Two standard servos drive a small robot's wheels, and this piece hangs them back to back under the battery box. With the datum at the box's underside, midway between the sides and at the middle of the servo cases, the box offers M3 nuts at x ±29.05, y ±12; each case is 42 × 20.5 mm about z = -14, and its flange (55 × 18.5 × 2.5 mm, holes on 49 × 10 mm) has its inner face at x ±29.5. Track rings pull each wheel forward with 11 N at x ±49.6, day and night, and the wheels begin at x ±40.5. A cell holder 49 mm wide slides in from the rear with its underside at z = -3.75, and may arrive up to 4 mm low; the yearly need is 400.

The ring pull acts 18 mm outside the middle of each side, so 11 × 18 = 200 N mm tries to turn each wheel out of line all the time. Two separate blocks would leave that to the box, which is open behind. I make both sides one PLA piece with a tie behind the servos.

Each side is 13.1 mm thick with a window 0.3 mm clear of the case. The flange slides up into a 2.7 mm slot that ends in walls only 1.4 mm thick, so the bolts can draw it shut. Nuts press 1 mm into hexagonal seats, and the bolts are then driven from outside alone.

The tie's rear edge slopes down 4.4 mm over 9 mm and lifts a low cell holder into place. The piece prints with its top face down, and only the tie needs support.

The part in build123d (millimetres):

```python
"""Servo bracket. A bridge over each drive servo, slotted for its flanges, and a tie between the two; z = 0 is its top, y = 0 the middle of the servos."""

from build123d import *

M3_HOLE = 3.3
M3_SINK = 6.9
POCKET_AF = 5.8
SEAT_AF = 5.4  # pockets that a nut is pressed into
WINDOW_GAP = 0.3  # round the servo cases
LEAD_IN = 0.4
CORD = 3.0
WHEEL_D = 60.0
AXLE_Z = (WHEEL_D + CORD) / 2
SERVO_L = 42.0
SERVO_W = 20.5
SERVO_X = 2.5
FLANGE_Z = 27.0
FLANGE_T = 2.5
FLANGE_HOLES = (49.0, 10.0)
BRACKET_X, BRACKET_L, BRACKET_H = (24.8, 37.9), 64.0, 23.0
BRACKET_SCREW_PITCH, BRACKET_END_WALL, FLANGE_PLAY, SERVO_NUT_SINK = 24.0, 1.4, 0.2, 1.0
TIE_Z, TIE_T, TIE_H, TIE_RAMP, TIE_RAMP_H = -3.8, 2.0, 6.0, 9.0, 4.4  # between the two sides, behind the servos
BOX_Z = 45.5
BOX_HALF = 33.3
BOX_INSIDE = BRACKET_X[0]
WALL_X = (BOX_HALF + BOX_INSIDE) / 2
BRACKET_BAR_T = BOX_Z - AXLE_Z - SERVO_W / 2 - WINDOW_GAP
CUT = Mode.SUBTRACT
UPRIGHT = (Align.CENTER, Align.CENTER, Align.MIN)
DOWN = (0, 0, -1)
LEFT = (1, 0, 0)
REAR = (0, 1, 0)


def both(half, middle=0.0):
    return middle - half, middle + half


def block(xs, ys, zs, mode=Mode.ADD):
    """A box between two values on each axis."""
    with Locations(tuple(sum(span) / 2 for span in (xs, ys, zs))):
        Box(*(abs(b - a) for a, b in (xs, ys, zs)), mode=mode)


def rod(start, way, d, length, mode=Mode.ADD):
    with Locations(Plane(start, z_dir=way)):
        Cylinder(d / 2, length, align=UPRIGHT, mode=mode)


def hexagon(plane, across_flats):
    """Its corners lie on the plane's x axis."""
    with BuildSketch(plane) as sketch:
        RegularPolygon(across_flats / 2, 6, major_radius=False)
    return sketch.sketch


def outline(plane, corners):
    """A polygon of (x, y) or (x, y, corner radius)."""
    with BuildSketch(plane) as sketch:
        Polygon(*[c[:2] for c in corners], align=None)
        for x, y, radius in (c for c in corners if len(c) > 2 and c[2]):
            fillet(sketch.vertices().sort_by_distance((x, y, 0))[0], radius)
    return sketch.sketch


def nut_seat(mouth, depth):
    """A hexagon that a nut is pressed into, with a lead-in; the plane's z points into the piece."""
    extrude(hexagon(mouth, SEAT_AF), depth, mode=CUT)
    loft([hexagon(mouth, POCKET_AF), hexagon(mouth.offset(LEAD_IN), SEAT_AF)], mode=CUT)


flange_x, window, rear = SERVO_X + FLANGE_Z, SERVO_L / 2 + WINDOW_GAP, BRACKET_L / 2
nuts_end, ramp_end = FLANGE_HOLES[0] / 2 + 3.6, rear + TIE_RAMP
tie = [(window, TIE_Z), (rear, TIE_Z), (ramp_end, TIE_Z - TIE_RAMP_H), (ramp_end, TIE_Z - TIE_H), (nuts_end, TIE_Z - TIE_H),
       (nuts_end, TIE_Z - TIE_T), (window, TIE_Z - TIE_T)]
with BuildPart() as bracket:
    with BuildSketch():
        with Locations((sum(BRACKET_X) / 2, 0)):
            RectangleRounded(BRACKET_X[1] - BRACKET_X[0], BRACKET_L, 0.8)
    extrude(amount=-BRACKET_H)
    chamfer(bracket.edges().group_by(Axis.Z)[-1], LEAD_IN)
    # Window for a standard servo's case; the flange slots run on to a thin end wall, so that the bolts draw them shut
    block(BRACKET_X, both(window), (-BRACKET_H, -BRACKET_BAR_T), CUT)
    block((flange_x - FLANGE_PLAY, flange_x + FLANGE_T), both(rear - BRACKET_END_WALL), (-BRACKET_H, -BRACKET_BAR_T), CUT)
    chamfer([e for e in bracket.edges().group_by(Axis.Z)[0].filter_by(Axis.Y) if abs(e.center().X - flange_x) < 3], LEAD_IN)
    # Bolt holes; a shallow seat holds each nut, so that the bolts are driven from outside alone
    for y in both(FLANGE_HOLES[0] / 2):
        for z in both(FLANGE_HOLES[1] / 2, AXLE_Z - BOX_Z):
            rod((BRACKET_X[0], y, z), LEFT, M3_HOLE, BRACKET_X[1] - BRACKET_X[0], CUT)
            nut_seat(Plane((BRACKET_X[0], y, z), x_dir=REAR, z_dir=LEFT), SERVO_NUT_SINK)
    # Countersunk holes for the screws into the box
    with Locations(Plane((WALL_X, 0, -BRACKET_BAR_T), x_dir=LEFT, z_dir=DOWN)):
        with Locations([(0, y) for y in both(BRACKET_SCREW_PITCH / 2)]):
            CounterSinkHole(M3_HOLE / 2, M3_SINK / 2, BRACKET_BAR_T, 90)
    mirror(about=Plane.YZ)
    # The tie holds the sides together against the rings' pull, and its ramp lifts the cell holder onto the servos
    extrude(outline(Plane.YZ, tie), BRACKET_X[0], both=True)
    block(both(BRACKET_X[0] + 0.8), (nuts_end, rear), (TIE_Z - TIE_H, TIE_Z))

result = bracket.part
```
